The rear axle of a small delivery vehicle pushes and pulls on one ball joint below the frame. This upright links that joint's fork to a cross tube. Heights are from the top face of the fork's lower plate.

- The lower plate is welded under the upright's end. The upper plate's underside is at 32.5 mm; its notch is 40.5 mm wide and takes the upright from behind.
- The ball's centre is at 16.25 mm, 40 mm behind the upright's centre line.
- The cross tube's flat underside, 30 mm wide, is at 206.25 mm.
- A 16 mm tubular brace is welded to each side, centred at 71.25 mm. Both take fore-and-aft load into the frame, and need a vent.
- Load: 3.1 kN fore and aft at a kerb; 740 N driving and 675 N braking, many times a day.
- Outdoors, on wet roads. 100 a year.

The kerb load sets the section. The braces hold the upright 55 mm above the ball, so it bends with 3,100 × 55 = 170 N m. A box tube of 40 × 30 × 2 mm has 2,436 mm³ in that direction and sees 70 MPa of bending, against 235 for S235. Driving and braking together swing it by 1,415 × 55 / 2,436 = 32 MPa, which suits a welded joint.

The 40 mm side fills the upper plate's notch with 0.5 mm to spare, and the 30 mm side matches the cross tube. The tube is sawn square to 206.25 mm, so both ends weld flat.

Plates and welds close it, so it needs vents. One 5 mm hole runs through front and rear wall 10 mm above the foot, where bending is small, and drains it down to there. Another crosses both sides at 71.25 mm, inside the braces' footprints and on the neutral axis.

With the lower hole alone, spray that gets in would stand 7.5 mm deep on the foot, and rust the bare steel at the weld. So the front wall has a half-round notch in the middle of its lower end, 8 mm wide and 4 mm high. It lets the water out level with the plate, and the hole above it lets air in. The foot's weld stops at each side of the notch, because a bead across it would hold the water back.

CAD program (build123d, mm):

```python
"""Pivot hanger."""

import math
from build123d import *

UP, SIDE, FRONT = Plane.XY, Plane.YZ, Plane.XZ  # sketch planes; they face +z, +x and -y
CUT = Mode.SUBTRACT
TYRE_D = 320
AXLE_Z = TYRE_D / 2
TUBE_WALL, RAIL_W, RAIL_H = 2, 30, 40
RAIL_Z = 370
RAIL_BOTTOM = RAIL_Z - RAIL_H / 2
STUD_H = 20
FOOT_T = 6
HANGER_Z = AXLE_Z + STUD_H + FOOT_T
FORK_PLAY = 0.5                                 # each welded fork is this much wider than what goes in, until its bolt draws it shut
PILLOW_W = 32
FORK_Z = [AXLE_Z + k * (PILLOW_W + FORK_PLAY) / 2 for k in (-1, 1)]            # inner faces of the fork
BRACE_Z = 215
VENT_HOLE = 5
DRAIN_NOTCH = 8                                 # width; half as high


def outline(corners, insets=0, wall=0):
    """A closed wire of lines and arcs. Each edge moves in by its inset, and then by its wall, which keeps the arcs concentric."""
    n = len(corners)
    insets, wall = ([v] * n if isinstance(v, (int, float)) else v for v in (insets, wall))
    spots = [Vector(c[0], c[1]) for c in corners]
    ways = [(spots[(i + 1) % n] - spots[i]).normalized() for i in range(n)]
    bends = []
    for i, corner in enumerate(corners):
        a, b = ways[i - 1], ways[i]
        turn = math.atan2(a.cross(b).Z, a.dot(b))
        spot = spots[i] + (b * (insets[i - 1] + wall[i - 1]) - a * (insets[i] + wall[i])) / math.sin(turn)
        radius, hand = corner[2] if len(corner) > 2 else 0, math.copysign(1, turn)
        if radius:
            radius = max(radius - hand * min(insets[i - 1], insets[i]), min(radius, 5)) - hand * min(wall[i - 1], wall[i])
        run = radius * math.tan(abs(turn) / 2)
        bends.append((spot - a * run, spot + (b - a).normalized() * radius * (1 / math.cos(turn / 2) - 1), spot + b * run, radius))
    edges = []
    for i, (start, middle, end, radius) in enumerate(bends):
        edges += [Edge.make_three_point_arc(start, middle, end)] if radius else []
        edges += [Edge.make_line(end, bends[(i + 1) % n][0])] if (end - bends[(i + 1) % n][0]).length > 1e-6 else []
    return Wire(edges)


def rect(u0, u1, v0, v1, radius=0):
    (u0, u1), (v0, v1) = sorted((u0, u1)), sorted((v0, v1))
    return [(u0, v0, radius), (u1, v0, radius), (u1, v1, radius), (u0, v1, radius)]


def centred(u, v, width, height, radius=0):
    return rect(u - width / 2, u + width / 2, v - height / 2, v + height / 2, radius)


def prism(plane, corners, start, end, mode=Mode.ADD, insets=0):
    """Extrudes an outline from start to end along the plane's normal."""
    with BuildSketch(plane.offset(start)) as sketch:
        add(Face(outline(corners, insets)))
    extrude(sketch.sketch, end - start, dir=plane.z_dir, mode=mode)


def rounds(plane, spots, d, start, end, mode=Mode.ADD):
    """Round bosses at the spots, from start to end along the plane's normal."""
    with BuildSketch(plane.offset(start)) as sketch:
        with Locations(*spots):
            Circle(d / 2)
    extrude(sketch.sketch, end - start, dir=plane.z_dir, mode=mode)


def holes(plane, spots, d, start, end):
    rounds(plane, spots, d, start, end, CUT)


def box_tube(plane, width, height, start, end):
    prism(plane, centred(0, 0, width, height, TUBE_WALL), start, end)
    prism(plane, centred(0, 0, width - 2 * TUBE_WALL, height - 2 * TUBE_WALL), start, end, CUT)


def upright(hole, z, foot=HANGER_Z):
    with BuildPart() as tube:
        box_tube(UP, RAIL_H, RAIL_W, 0, RAIL_BOTTOM - foot)
        holes(FRONT, [(0, z - foot)], hole, -RAIL_W, RAIL_W)
    return tube.part


with BuildPart() as tube:
    add(upright(VENT_HOLE, FORK_Z[0] + 10, FORK_Z[0]))
    holes(SIDE, [(0, BRACE_Z - FORK_Z[0])], VENT_HOLE, -RAIL_H, RAIL_H)   # the braces vent into it
    holes(FRONT, [(0, 0)], DRAIN_NOTCH, 0, RAIL_W)   # drains the foot through the front wall; the weld leaves it open

result = tube.part
```
